Top cover for a lab chiller that is filled from above, through a lift-out hatch. Coordinates in mm: x from the cabinet's middle, y from its front, z from the floor.

- Nothing above z = 724.
- Front panel: a lip faces back at y = 42, z 704 to 724, with 5 mm holes at x = ±180, z = 713.
- Side covers: outer faces at x = ±270, top at z = 703, rear end at y = 540.
- Back panel: outer face at y = 520. A steel angle under this cover, from y = 520 to 536, is screwed to it.
- Hatch: 190 x 176, 1.2 thick, corner radius 1, centred on x = -88, y = 419. It lies flush and lifts out by hand. It rests on a steel ledge plate of 212 x 198, joined under this cover.
- Earth: the chiller runs on 230 V. A lead from the front panel pushes onto a 6.3 mm steel tab, welded under this cover at x = 195, y = 110.
- Users will put a 5 kg water can down on it.
- It comes off by sliding back 10 mm and lifting.
- Yearly need: 300.

The cover has to fit the four panels round it and hold a flush hatch. I laser cut it from 1.2 mm DC01, fold it, and powder coat it once angle, ledge, pins and earth tab are welded on, with the tab masked. The sheet is as thick as the hatch, so a ledge welded underneath brings both to one level.

The hatch opening is 191.6 x 177.6 mm. That leaves 0.8 mm all round, enough for the coating on both edges. The ledge plate laps the cover by 10 mm for its spot welds, and its rear edge stays 2 mm ahead of the angle.

All four edges fold down by 20 mm, to 1 mm above the side covers. The front flange stands 1 mm behind the lip and has two 4.1 mm holes at x = ±180 for 4 mm weld pins. They let the cover slide on from behind, with screws only at the back. The flanges stiffen the flat under the 50 N can; how far it sags is to be tested.

The model, in FreeCAD:

```python
"""Top cover. x and y are the cabinet's; z = 0 is the underside of the flat, 722.8 above the floor."""

import math
import FreeCAD as App
import Part
from FreeCAD import Vector

X, Y, Z = Vector(1, 0, 0), Vector(0, 1, 0), Vector(0, 0, 1)
SIDES = (-1, 1)
WIDTH = 540
DEPTH = 540
TOP = 724
HALF = WIDTH / 2
SHEET = 1.2
CORNER_GAP, SEAM = 0.2, 1
FRONT_DEPTH = 42
LID_DEPTH = 20
COVER_FRONT = FRONT_DEPTH + SEAM
PIN_D = 4
LID_PIN_X = 180
LID_PIN_Z = 713
HATCH_AT = (-88, 419)
HATCH_SIZE = (190, 176)
HATCH_GAP = 0.8


def flange(out, at, start, end, t, height, lap):
    """A flange on the edge that faces out, its outside at the coordinate at, bent from start to end along the edge.
    It falls by height; its leg runs on by lap to close the corners."""
    along = Y if out.x else X
    edge = Vector(abs(out.x), abs(out.y), 0) * at + Z * t

    def point(inward, down, position):
        return edge - out * inward - Z * down + along * position

    def bend_arc(radius):
        diagonal = radius * math.sqrt(0.5)
        return Part.Arc(
            point(2 * t, 2 * t - radius, start),
            point(2 * t - diagonal, 2 * t - diagonal, start),
            point(2 * t - radius, 2 * t, start),
        ).toShape()

    section = Part.Wire([
        bend_arc(2 * t),
        Part.LineSegment(point(0, 2 * t, start), point(t, 2 * t, start)).toShape(),
        bend_arc(t),
        Part.LineSegment(point(2 * t, t, start), point(2 * t, 0, start)).toShape(),
    ])
    bend = Part.Face(section).extrude(along * (end - start))

    corners = [(0, 2 * t), (t, 2 * t), (t, height), (0, height), (0, 2 * t)]
    outline = Part.makePolygon([point(inward, down, start - lap) for inward, down in corners])
    leg = Part.Face(outline).extrude(along * (end - start + 2 * lap))
    return bend.fuse(leg)


def tray(x0, x1, y0, y1, t, height):
    """A flat with flanges of the given height, to outside sizes; left and right cover the edges of near and far."""
    a, b, c, d = x0 + 2 * t, x1 - 2 * t, y0 + 2 * t, y1 - 2 * t
    flat = Part.makeBox(b - a, d - c, t, Vector(a, c, 0))
    side_lap, end_lap = 2 * t, t - CORNER_GAP
    edges = ((-X, x0, c, d, side_lap), (X, x1, c, d, side_lap), (-Y, y0, a, b, end_lap), (Y, y1, a, b, end_lap))
    flanges = [flange(out, at, start, end, t, height, lap) for out, at, start, end, lap in edges]
    return flat.multiFuse(flanges).removeSplitter()


cover = tray(-HALF, HALF, COVER_FRONT, DEPTH, SHEET, LID_DEPTH)

hatch_x, hatch_y = [size + 2 * HATCH_GAP for size in HATCH_SIZE]
hatch = Part.makeBox(hatch_x, hatch_y, SHEET, Vector(HATCH_AT[0] - hatch_x / 2, HATCH_AT[1] - hatch_y / 2, 0))
hatch = hatch.makeFillet(1, [e for e in hatch.Edges if e.BoundBox.ZLength > SHEET / 2])
cover = cover.cut(hatch)

for side in SIDES:
    pin_at = Vector(side * LID_PIN_X, COVER_FRONT, LID_PIN_Z - TOP + SHEET)
    cover = cover.cut(Part.makeCylinder((PIN_D + 0.1) / 2, SHEET, pin_at, Y))

result = cover
Part.show(result)
```
